- Supports the rear of a plastic cover over a robot's moving head.
- Datum: the deck's top, the centre line, and the rear face of an upright cross member that stands 45 mm high on the deck.
- The member has two M5 threads, 34 mm up and 45 mm either side of centre.
- The cover's underside is 110 mm up. Its M4 screw comes down on the centre line, 30 mm behind the member's face, and nobody can reach a nut from below.
- A 70 mm suction pipe on the centre line moves with the head. Level with the M5 threads it comes within 5 mm of the member's face and, under the cover's screw, rises to 80 mm above the deck.
- Load: 200 N from a hand leaning on the cover at that screw.
- Outdoors, salt spray. 60 a year.

Two faces at right angles have to be joined past a moving pipe, which suits one folded strip. It is laser-cut from 2 mm 5052-H32, bent once at 3 mm inside radius and powder coated. No tool is needed for 60 a year.

The upright leg lies flat on the member, so it uses only 2 of the 5 mm in front of the pipe. The strip is 110 mm wide, which puts its two screws 45 mm off centre, outside the pipe's 35 mm radius.

The top flange runs 42 mm back at the cover's underside. A 5.4 mm hole takes a self-clinching M4 nut, so the cover screws down from above.

A 200 N hand load, 30 mm from the leg, makes 6 N m. Across 110 × 2 mm that is 82 MPa, well under this sheet's yield.

The model, in CadQuery:

```python
"""Cover stay."""

import cadquery as cq

CLEARANCE = {3: 3.4, 4: 4.5, 5: 5.5, 6: 6.6, 8: 9, 10: 11}
SHEET_T = 2
BEND_R = 3
MEMBER_X = 76
MEMBER_T = 12
CANOPY_TOP = 249
CANOPY_T = 3
STAY_SCREW_X = 118
STAY_W, STAY_SCREW_Y, STAY_SCREW_Z, CLINCH_HOLE = 110, 45, 170, 5.4
STAY_SKIN = [(MEMBER_X + MEMBER_T, STAY_SCREW_Z - 10), (MEMBER_X + MEMBER_T, CANOPY_TOP - CANOPY_T), (STAY_SCREW_X + 12, CANOPY_TOP - CANOPY_T)]


def make_cover_stay():
    """Its own z runs across the robot from the centre line, its x to the rear and its y up. The member's rear face is x = 88, and the deck's top y = 136."""
    (x, bottom), (_, top), (rear, _) = STAY_SKIN
    inside = [(rear, top - SHEET_T), (x + SHEET_T, top - SHEET_T), (x + SHEET_T, bottom)]
    return (
        cq.Workplane("XY")
        .polyline(STAY_SKIN + inside)
        .close()
        .extrude(STAY_W / 2, both=True)
        .edges(cq.selectors.NearestToPointSelector((x, top, 0)))
        .fillet(BEND_R + SHEET_T)
        .edges(cq.selectors.NearestToPointSelector((x + SHEET_T, top - SHEET_T, 0)))
        .fillet(BEND_R)
        .copyWorkplane(cq.Workplane("YZ", origin=(x, 0, 0)))
        .pushPoints([(STAY_SCREW_Z, s * STAY_SCREW_Y) for s in (-1, 1)])
        .circle(CLEARANCE[5] / 2)
        .cutBlind(SHEET_T)
        .copyWorkplane(cq.Workplane("XZ", origin=(0, top, 0)))
        .pushPoints([(STAY_SCREW_X, 0)])
        .circle(CLINCH_HOLE / 2)
        .cutBlind(SHEET_T)  # self-clinching nut M4
    )


result = make_cover_stay()
```
